Hydraulic valves on a robot's rear deck stand behind a low fence. Design the piece that holds the fence at each corner; 40 are needed a year.

Datum: a corner of the deck's top face.
- Deck: 15 mm plate of weldable aluminium.
- Fence: 3 mm stainless sheets, 53 mm high, flush with the deck's edges.
- The side sheet has two 5.5 mm holes, 11 mm from the corner, at 13.5 and 39.5 mm height. The end sheet has one, 11 mm from the corner, at 26.5 mm height.
- Somebody may lean on the fence or catch it with a tool: 400 N at the top, from any side.
- The sheets come off for service; the corner pieces stay.
- One drawing should serve all four corners.

A length of 16 mm square bar does this job, with a chamfer round its foot for the weld. It is sawn to 53 mm, chamfered, drilled, tapped and welded to the deck. 6061-T6 welds to the aluminium plate, and paint covers both together.

The bar's middle lies 11 mm from both deck edges once the 3 mm sheets are on, so the threads run through its centre. Two M5 holes go through one way at 13.5 and 39.5 mm, and one goes through the other way at 26.5 mm. At 13 mm apart in height they don't meet. Because all three go right through, the same piece fits every corner.

A push of 400 N at the top gives 15.8 N m at the lower hole, where 11 mm of the width is left: 34 MPa. The foot would see 31 MPa if its whole section were joined to the deck, but a square foot can't be: the sheets lie against two of its faces right down to the deck, and leave no room for a fillet there. So all four edges of the foot have a chamfer of 4 mm at 45 degrees, filled with weld and ground flush where the sheets lie. The 4 mm ring of weld then sees 33 MPa, which also suits metal softened by the heat, and with all four edges alike the piece still fits every corner.

CAD program (CadQuery, mm):

```python
"""Fence post. The origin is the middle of its foot, on the deck's top face and 11 mm in from both edges; z points up, and the side sheet's screws run along x."""

import cadquery as cq

FENCE_H = 53
POST = 16
FOOT_CHAMFER = 4  # filled with weld, and ground flush where the sheets lie
SCREW_D = 5
SIDE_SCREW_SPAN = 26

post = (
    cq.Workplane("XY")
    .box(POST, POST, FENCE_H, centered=(True, True, False))
    .faces("<Z")
    .edges()
    .chamfer(FOOT_CHAMFER)
)

# side sheet's screws
post = (
    post.faces(">X")
    .workplane(origin=(0, 0, FENCE_H / 2))
    .pushPoints([(0, -SIDE_SCREW_SPAN / 2), (0, SIDE_SCREW_SPAN / 2)])
    .hole(SCREW_D)
)

# end sheet's screw
post = post.faces(">Y").workplane(origin=(0, 0, FENCE_H / 2)).hole(SCREW_D)

result = post
```
